The underside of a tilting arm on a medical cart needs a cover, 250 a year. Coordinates are the arm's own, from its pivot: x toward the tail, z up. An upper cover's lower edge falls from z 280 at x -382 to 274 at -330 and 273 at -235, then through 261 at -140, 224 at -30, 173 at 60 and 122 at 140 to 88 at 223. Ahead of x -346 it has inner walls, down to z 266 at the sides and 269 in front. Its inside is 98 mm from the centre at the front and 69 at the tail. A bearing housing with its sensor, within y ±29, hangs down to z 184 between x -368 and -297, and its thin cable to z 175, from the middle at x -354 to y 43 at -198; a motor and driver board beside it need air. The arm's two side plates, 64 mm wide over both, have their lower edge at about z 184 at x -120, falling to 111 at x 2 and level from there to 154. At the front a round root of 40 mm radius turns about z 222. The arm's neck, 28 mm wide, leaves downward; slipping the cover over it takes x -22 to 117. Metal-backed screw points are at x 140, y ±48, z 140, and plastic ones at x -366, y ±73, z 263. Below the tail a console requires z 75 or more.

The cover is a long trough with curved edges, bosses and slots, so I mould it in ABS with a 3 mm wall. The tool parts along the rim and opens downward, and all sides lean for that.

From about x -170 back the rim tucks up to 4 mm inside the upper cover, which hides the joint there from anyone looking level or down. Ahead of that it ends below the upper cover's edge, by some 6 mm at x -300 and 10 at -345, so a gap shows along both sides. At the nose the upper cover's inner walls narrow it to 1 mm at the sides and 4 in front. To hide the joint along the sides too, the rim must rise to 3 mm above that edge from x -340 to -170. The trough follows the arm, and a rounder belly goes down to about z 152 under the bearing housing, leaving some 20 mm below the cable halfway along and 4 mm beside its rear end. Toward the tail the underside stays above z 80.

Three V-shaped slots, 5 mm wide and 80 to 100 mm long, let air into the belly from below, where liquid from wiping cannot drip in.

The neck's opening is 31 mm wide, 1.5 mm clear on each side. The front wall is notched round the turning root with about 2 mm of air. Two 15 mm bosses at the tail bear on the metal behind, and their screws pass through it into the upper cover. Two small ears hold the nose to the upper cover.

The part in build123d (millimetres):

```python
"""Arm cover."""

import math
from bisect import bisect
from functools import cache
from build123d import *

CUT = Mode.SUBTRACT
KEEP = Mode.INTERSECT
Y = Vector(0, 1, 0)
Z = Vector(0, 0, 1)
SIDES = (-1, 1)  # signs of y
CLEAR = {2.5: 2.9, 3: 3.4, 4: 4.5, 5: 5.5, 6: 6.6, 8: 9, 10: 10.5, 22: 22.5}
NOSE = (-378, 0, 222)
COVER_RIM = [(-420, 266), (-300, 268), (-225, 270), (-140, 262), (-30, 227), (60, 176), (140, 125), (205, 93), (240, 77)]
COVER_WALL = 3
TROUGH = [  # x, underside, half width there, half width at the rim, corner radius
    (-358, 214, 46, 70, 30), (-350, 204, 56, 82, 26), (-332, 200, 62, 89, 20), (-290, 198, 66, 92, 14), (-200, 190, 70, 92, 10), (-119, 168, 72, 91, 10), (-67, 144, 71, 89, 10), (-19, 116, 69, 87, 10),
    (25, 93, 65, 85, 10), (70, 85, 61, 82, 10), (130, 83, 60, 78, 9), (175, 82, 62, 74, 7), (216, 81, 62, 66, 5)]
BELLY = [  # x, underside, half width, half width at the rim
    (-382, 194, 46, 57), (-376, 176, 52, 68), (-367, 169, 56, 74), (-358, 165, 59, 77), (-348, 158, 63, 77), (-322, 155, 65, 76), (-240, 152, 66, 74), (-170, 153, 66, 72), (-135, 160, 62, 68), (-112, 176, 48, 56)]
VENTS = [(-299, 50), (-266, 46), (-233, 40)]  # x at the keel, half length
ROOT_R = 40  # the round root that turns at the front


def tan(degrees):
    return math.tan(math.radians(degrees))


def rim(corners):
    """A closed wire through corners (x, y) or (x, y, radius)."""
    points, stops, edges = [Vector(*c[:2]) for c in corners], [], []
    for k, corner in enumerate(corners):
        here = points[k]
        a, b = (points[k - 1] - here).normalized(), (points[(k + 1) % len(points)] - here).normalized()
        radius, half = corner[2] if len(corner) > 2 else 0, math.radians(a.get_angle(b)) / 2
        reach = radius / math.tan(half)
        stops.append((here + a * reach, here + (a + b).normalized() * (radius / math.sin(half) - radius), here + b * reach) if reach > 1e-6 else (here,))
    for k, stop in enumerate(stops):
        if len(stop) == 3:
            edges.append(Edge.make_three_point_arc(*stop))
        edges.append(Edge.make_line(stop[-1], stops[(k + 1) % len(stops)][0]))
    return Wire(edges)


def outline(corners):
    face = Face(rim(corners))
    return face if face.normal_at().Z > 0 else -face


def rectangle(x0, x1, y0, y1, radius=0):
    return [(x0, y0, radius), (x1, y0, radius), (x1, y1, radius), (x0, y1, radius)]


def inset(corners, by):
    """The same outline, smaller all round."""
    points, out = [Vector(*c[:2]) for c in corners], []
    hand = math.copysign(1, sum(points[k - 1].cross(p).Z for k, p in enumerate(points)))
    for k, corner in enumerate(corners):
        a, b = (points[k] - points[k - 1]).normalized(), (points[(k + 1) % len(points)] - points[k]).normalized()
        moved = points[k] + Z.cross(a + b) * (hand * by / (1 + a.dot(b)))
        radius = corner[2] if len(corner) > 2 else 0
        out.append((moved.X, moved.Y, radius and max(radius - by * math.copysign(1, a.cross(b).Z * hand), 0.5)))
    return out


def prism(corners, z0, z1, plane=Plane.XY):
    return Solid.extrude(plane.offset(z0) * outline(corners), plane.z_dir * (z1 - z0))


def across(corners, y0, y1):
    """An outline (x, z), from y0 to y1."""
    return prism(corners, -y1, -y0, Plane.XZ)


def tapered(corners, z0, z1, degrees, plane=Plane.XY, level=None):
    """An outline that is true at level (or z0), and narrows by its draft toward z1."""
    way, level = math.copysign(tan(degrees), (z1 - z0) * degrees), z0 if level is None else level
    return Solid.make_loft([plane.offset(z) * rim(inset(corners, (z - level) * way)) for z in (z0, z1)], True)


def rod(at, along, d, length, draft=0):
    plane = Plane(Vector(at), z_dir=Vector(along))
    return Solid.make_cone(d / 2, d / 2 - length * tan(draft), length, plane) if draft else Solid.make_cylinder(d / 2, length, plane)


def between(table, at):
    """The second column of a table, at a value of the first."""
    k = min(max(bisect([row[0] for row in table], at), 1), len(table) - 1)
    (a, u), (b, v) = table[k - 1][:2], table[k][:2]
    return u + (v - u) * (at - a) / (b - a)


def even(rows, count):
    """Rows at even steps, on curves that pass through the given ones and never overshoot them."""
    steps = [math.hypot(b[0] - a[0], max(abs(v - u) for u, v in zip(a[1:], b[1:]))) for a, b in zip(rows, rows[1:])]
    rates = [[(v - u) / h for u, v in zip(a, b)] for a, b, h in zip(rows, rows[1:], steps)]
    slopes = [rates[0], *([2 * p * q / (p + q) if p * q > 0 else 0 for p, q in zip(a, b)] for a, b in zip(rates, rates[1:])), rates[-1]]
    out = []
    for i in range(count):
        s, k = i * sum(steps) / (count - 1), 0
        while k < len(steps) - 1 and s > steps[k]:
            s, k = s - steps[k], k + 1
        t, h = s / steps[k], steps[k]
        out.append([(1 + 2 * t) * (1 - t) ** 2 * a + t * (1 - t) ** 2 * h * p + t * t * (3 - 2 * t) * b + t * t * (t - 1) * h * q for a, b, p, q in zip(rows[k], rows[k + 1], slopes[k], slopes[k + 1])])
    return out


def shell(skin, room):
    """A moulding: its outer body, less the room that the core leaves in it."""
    with BuildPart() as moulding:
        add(skin)
        add(room, mode=CUT)
    return moulding.part


COVER_BOSSES = [(-358, 48, 307), (140, 48, 143)]  # x, y, top of the arm's metal tabs; only the second, at the tail, holds this cover
RIM_SCREW = (-366, 73, 263.5)  # it holds the cover's nose
SPINE_T = 3


def under_rim(drop=0):
    line = Edge.make_spline([(x, z - drop) for x, z in COVER_RIM])
    sides = Wire.make_polygon([line @ 1, (COVER_RIM[-1][0], 20), (COVER_RIM[0][0], 20), line @ 0], close=False)
    return Solid.extrude(Plane.XZ.offset(-140) * Face(Wire([line, *sides.edges()])), Y * -280)


def cover_body(wall):
    """A flat-bottomed trough, and the round belly that holds the roll drive."""
    def section(x, low, keel, half, radius, top):
        lean = (half - keel) / max(top - low, 25)
        return Plane.YZ.offset(x) * rim([(y * side, z, r) for side, order in ((1, 1), (-1, -1)) for y, z, r in [(keel - wall, low, radius), (keel - wall + lean * (top + 30 - low), top + 30, 0)][::order]])

    def lifted(rows):
        near = [(rows[max(k - 1, 0)], rows[min(k + 1, len(rows) - 1)]) for k in range(len(rows))]
        return [[r[0], r[1] + wall * min(math.hypot(1, (b[1] - a[1]) / (b[0] - a[0])), 1.6), *r[2:]] for r, (a, b) in zip(rows, near)]

    trough = Solid.make_loft([section(x, low, keel, half, radius - wall, between(COVER_RIM, x)) for x, low, keel, half, radius in lifted(even(TROUGH, 26))])
    belly = Solid.make_loft([section(x, low, half - 8, top, half - 9 - wall + 4, 268) for x, low, half, top in lifted(even(BELLY, 22))])
    with BuildPart() as body:
        add(trough.intersect(across([(TROUGH[0][0] + wall + 4, 180), (TROUGH[0][0] + wall + 4, 20), (210 - wall, 20), (219 - wall, 320), (TROUGH[0][0] + wall + 0.5, 320)], -130, 130)).solids())
        add(belly.intersect(across([(BELLY[0][0] + wall + 7, 100), (BELLY[-1][0] - wall - 5, 100), (BELLY[-1][0] - wall - 0.5, 320), (BELLY[0][0] + wall + 0.5, 320)], -130, 130)).solids())
    return body.part


NECK_OPENING = (-24, 119, 15.5)


@cache
def arm_cover_halves():
    bosses = [(x, side * y, z - SPINE_T) for x, y, z in COVER_BOSSES[1:] for side in SIDES]
    ears = [(RIM_SCREW[0], side * RIM_SCREW[1], RIM_SCREW[2]) for side in SIDES]
    with BuildPart() as skin:
        add(cover_body(0))
        add([rod(at, Z, 9, 6, -2) for at in ears])
        add(under_rim(), mode=KEEP)
        add([rod(at, -Z, 7, 40, -0.7) for at in ears], mode=CUT)
        add([rod((x, y, z), -Z, 15, z - between(COVER_RIM, x) + 9, -0.7) for x, y, z in bosses])
        add([rod((x, y, z - 3), -Z, 10, 150, -0.7) for x, y, z in bosses], mode=CUT)
    with BuildPart() as room:
        add(cover_body(COVER_WALL))
        add([rod(at, -Z, 15, 150, -0.7) for at in bosses], mode=CUT)
        add([rod((x, y, z + 6), -Z, 12, 50, -0.7) for x, y, z in ears], mode=CUT)
        add([rod((x, y, z + 1), -Z, 4.6, 5) for x, y, z in bosses] + [rod((x, y, z + 6), -Z, CLEAR[3], 7) for x, y, z in ears])
        add(tapered(rectangle(*NECK_OPENING[:2], -NECK_OPENING[2], NECK_OPENING[2], 3), 150, 70, 1, level=100))
        for x, half in VENTS:
            add(tapered([(x + 14, -half), (x - 2, 0, 60), (x + 14, half), (x + 19, half), (x + 3, 0, 56), (x + 19, -half)], 194, 145, 1.5, level=165))
        notch = [(-ROOT_R - 4, 300), (-ROOT_R - 2, NOSE[2] - ROOT_R - 2, ROOT_R + 1), (ROOT_R + 2, NOSE[2] - ROOT_R - 2, ROOT_R + 1), (ROOT_R + 4, 300)]
        add(prism(notch, -390, -364, Plane.YZ))
    return skin.part, room.part


result = shell(*arm_cover_halves())
```
